The lid shuts the resolver space at the back of a servo motor and gives a fitter access to the shaft's end. Stations are mm behind the motor's mounting face.

It seats at 197.5 on a housing of twelve sides, 153 mm across the main flats, with a 140 mm bore that is open to 190.5. Four M4 x 10 screws at 64° on a 155 mm circle hold it. Inside, screw heads reach 203 at 40 mm radius, and a 28 mm nut turns up to 206.5. The shaft ends at 216.5 in a 12 mm hexagon, which must be reached with a socket. A screwed plug, M24 x 1.5 and 9.5 mm long under its head, with an O-ring there, closes that access.

The motor may end no further back than 260, plug included; the plug's head is 6 mm high. Outside is IP65. We make 12,000 a year.

The shape is a shallow cover with a neck, wanted 12,000 times a year: a die casting in A380, turned at spigot and neck.

The neck ends at 227. A plug 9.5 mm long then stops at 217.5, 1 mm short of the shaft, and its head ends at 233. Inside, the floor lies at 204.5, 1.5 mm above the highest screw head, and rises as a cone round the nut into the neck.

The roof is 3.5 mm thick in the middle. At top and bottom it falls away over a flat floor and thins to 2.3 mm beside the spigot, which a die casting still fills. A spigot 4 mm thick centres the lid and carries an O-ring groove 1.55 mm deep. The screws sit outside that ring, so they need no seals. Between spigot and rim a cored channel keeps the wall even, with bosses left for the screws.

The screw heads sink to 202, which leaves 5.5 mm of thread in the housing. The roof falls away by 10° at top and bottom.

The model, in build123d:

```python
"""Lid."""

from functools import cache
from math import cos, radians, sin, tan
from build123d import *

FRAME = 192
EDGE_R = 4
CORE_DRAFT = 1.5
SHORT_DRAFT = 2.5
STOCK = 0.5
LEAD_IN = 0.5
HOUSING_AF, HOUSING_FLAT, HOUSING_CREASE = 153, 77, 52.5
HOUSING_END_Z = 197.5
LID_END_Z = 208
LID_BEVEL_Y = 57
LID_BEVEL = 10
HOUSING_PCD = 155
LID_ANGLE, LID_SEAT_Z, LID_SPIGOT_D, LID_SPIGOT_Z, LID_FLOOR_Z = 64, 202, 140, 191, 204.5
GROOVE_W = 2.65
GROOVE_DEPTH = 1.55
LID_GROOVE_Z = 193
NECK_D = 29
NECK_END_Z = 227
CAP_THREAD = 24
LID_FIT = 0.16
M4_CLEAR = 4.5
BASE = (Align.CENTER, Align.CENTER, Align.MIN)
TOP = (Align.CENTER, Align.CENTER, Align.MAX)


def polar(r, angle):
    return r * cos(radians(angle)), r * sin(radians(angle))


def circle_of(pcd, count, angle):
    return [polar(pcd / 2, angle + k * 360 / count) for k in range(count)]


def spots_at(spots, z):
    return [(x, y, z) for x, y in spots]


def level(z):
    return Plane.XY.offset(z)


def rounded(corners, plane=Plane.XY):
    """A closed outline through corners (u, v), or (u, v, radius) where it is rounded."""
    with BuildSketch(plane) as outline:
        Polygon(*[c[:2] for c in corners], align=None)
        for u, v, radius in (c for c in corners if len(c) == 3):
            fillet(outline.vertices().sort_by_distance((u, v, 0))[0], radius)
    return outline.sketch


def section(*corners):
    """Half of a round piece's section, by corners (radius, z)."""
    return rounded(corners, Plane.XZ)


def four_times(quarter):
    """The corners of a quarter, repeated round the axis."""
    return [(c * x - s * y, s * x + c * y, *r) for c, s in ((1, 0), (0, 1), (-1, 0), (0, -1)) for x, y, *r in quarter]


def inset(corners, depth):
    """Rounded corners, counter-clockwise, moved inward by depth."""
    points, moved = [Vector(*c[:2]) for c in corners], []
    for k, corner in enumerate(corners):
        before, after = (points[k] - points[k - 1]).normalized(), (points[(k + 1) % len(points)] - points[k]).normalized()
        p = points[k] + Vector(0, 0, 1).cross(before + after) * depth / (1 + before.dot(after))
        moved.append((p.X, p.Y, corner[2] - depth * (1 if before.cross(after).Z > 0 else -1)))
    return moved


def drafted(corners, start, end, angle, blend=0):
    """A prism from z = start to z = end that narrows by angle; blend rounds the edges of its narrow end."""
    ends = rounded(corners, level(start)), rounded(inset(corners, abs(end - start) * tan(radians(angle))), level(end))
    prism = Solid.make_loft([face.face().outer_wire() for face in ends], ruled=True)
    narrow = end if angle > 0 else start
    return prism.fillet(blend, prism.edges().filter_by_position(Axis.Z, narrow - 0.01, narrow + 0.01)) if blend else prism


def lobed(side, flat, crease, edge_r, crease_r):
    return four_times([(side, flat, edge_r), (crease, crease, crease_r), (flat, side, edge_r)])


LID_HOLES = circle_of(HOUSING_PCD, 4, LID_ANGLE)
HOUSING_OUTLINE = lobed(HOUSING_AF / 2, HOUSING_FLAT / 2, HOUSING_CREASE, EDGE_R, 3)
CAP_SEAL_Z = NECK_END_Z - GROOVE_W


def mouth(r, z, way):
    """The lead-in of a bore of radius r that opens at z and runs along way."""
    return [(r + LEAD_IN, z), (r, z + way * LEAD_IN)]


def nose(r, z, way):
    """The lead-in of a spigot of radius r that begins at z and runs along way."""
    return [(r - LEAD_IN, z), (r, z + way * LEAD_IN)]


LID_SPIGOT = [*nose((LID_SPIGOT_D - LID_FIT) / 2, LID_SPIGOT_Z, 1), ((LID_SPIGOT_D - LID_FIT) / 2, HOUSING_END_Z), (88, HOUSING_END_Z)]
NECK_BORE = [*mouth(CAP_THREAD / 2 + 0.1, NECK_END_Z, -1), (CAP_THREAD / 2 + 0.1, CAP_SEAL_Z - 0.3), (CAP_THREAD / 2, CAP_SEAL_Z - 0.4), (CAP_THREAD / 2, 210)]


def bored(contour, r_in=0):
    """What a boring bar takes: all inside the contour."""
    return section((r_in, contour[0][1]), *contour, (r_in, contour[-1][1]))


def turned(contour):
    """What a turning tool takes: all outside the contour, with its nose radius at the shoulder."""
    return section(*contour[:-2], (*contour[-2], 0.4), contour[-1], (contour[-1][0], contour[0][1]))


def faced(z, way, r_in=0, r_out=125):
    """The stock on a face at z that looks along way."""
    return section((r_in, z), (r_out, z), (r_out, z + way * 2), (r_in, z + way * 2))


def groove(r, z):
    return section((r - GROOVE_DEPTH, z), (r + 1, z), (r + 1, z + GROOVE_W), (r - GROOVE_DEPTH, z + GROOVE_W))


def lid_roof(z):
    """The lid from the side: flat in the middle, falling away at the top and the bottom."""
    half = [(FRAME / 2, LID_SPIGOT_Z), (FRAME / 2, z - (FRAME / 2 - LID_BEVEL_Y) * tan(radians(LID_BEVEL))), (LID_BEVEL_Y, z, 20)]
    return rounded(half + [(-y, *rest) for y, *rest in half[::-1]], Plane.YZ)


@cache
def lid_casting():
    front, tip, neck = HOUSING_END_Z - STOCK, LID_SPIGOT_Z - STOCK, NECK_END_Z + STOCK
    with BuildPart() as lid:
        add(drafted(inset(HOUSING_OUTLINE, 0.1), front, LID_END_Z + 1, CORE_DRAFT))
        extrude(lid_roof(LID_END_Z), FRAME / 2, both=True, mode=Mode.INTERSECT)
        fillet([e for e in lid.edges() if min(v.Z for v in e.vertices()) > front + 1 and e.length < HOUSING_FLAT], 2)
        revolve(section((0, tip), (LID_SPIGOT_D / 2 + 0.3, tip), (LID_SPIGOT_D / 2 + 0.6, front), (0, front)), Axis.Z)
        revolve(section((0, LID_END_Z), (24, LID_END_Z), (NECK_D / 2 + 0.3, 214, 3), (NECK_D / 2, neck), (0, neck)), Axis.Z)
        revolve(section((0, tip), (LID_SPIGOT_D / 2 - 4, tip), (LID_SPIGOT_D / 2 - 4.6, LID_FLOOR_Z, 2), (21, LID_FLOOR_Z, 3), (10.9, 212, 2), (10.4, neck), (0, neck)), Axis.Z, mode=Mode.SUBTRACT)
        # A channel between the spigot and the rim keeps the wall even
        with BuildPart(mode=Mode.SUBTRACT):
            add(drafted(inset(HOUSING_OUTLINE, 2.8), front, LID_END_Z, SHORT_DRAFT))
            extrude(lid_roof(LID_FLOOR_Z), FRAME / 2, both=True, mode=Mode.INTERSECT)
            revolve(section((0, front), (LID_SPIGOT_D / 2 + 0.6, front), (LID_SPIGOT_D / 2 + 0.95, LID_FLOOR_Z), (0, LID_FLOOR_Z)), Axis.Z, mode=Mode.SUBTRACT)
            with Locations(*spots_at(circle_of(HOUSING_PCD - 3, 4, LID_ANGLE), front)):
                Cone(7.6, 8, LID_FLOOR_Z - front, align=BASE, mode=Mode.SUBTRACT)
            with Locations(*spots_at(circle_of(LID_SPIGOT_D + 3, 4, 45), front)):
                Cone(4.6, 5, LID_FLOOR_Z - front, align=BASE, mode=Mode.SUBTRACT)
        # Counterbored screw holes
        with Locations(*spots_at(LID_HOLES, LID_SEAT_Z)):
            Cone(4, 4.3, LID_END_Z - LID_SEAT_Z, align=BASE, mode=Mode.SUBTRACT)
            Cone(M4_CLEAR / 2 + 0.35, M4_CLEAR / 2, LID_SEAT_Z - front, align=TOP, mode=Mode.SUBTRACT)
    return lid.part


def make_lid(machined=True):
    if not machined:
        return lid_casting()
    with BuildPart() as lid:
        add(lid_casting())
        revolve([faced(LID_SPIGOT_Z, -1), turned(LID_SPIGOT), groove((LID_SPIGOT_D - LID_FIT) / 2, LID_GROOVE_Z), faced(NECK_END_Z, 1), bored(NECK_BORE)], Axis.Z, mode=Mode.SUBTRACT)
    return lid.part


result = make_lid()
```
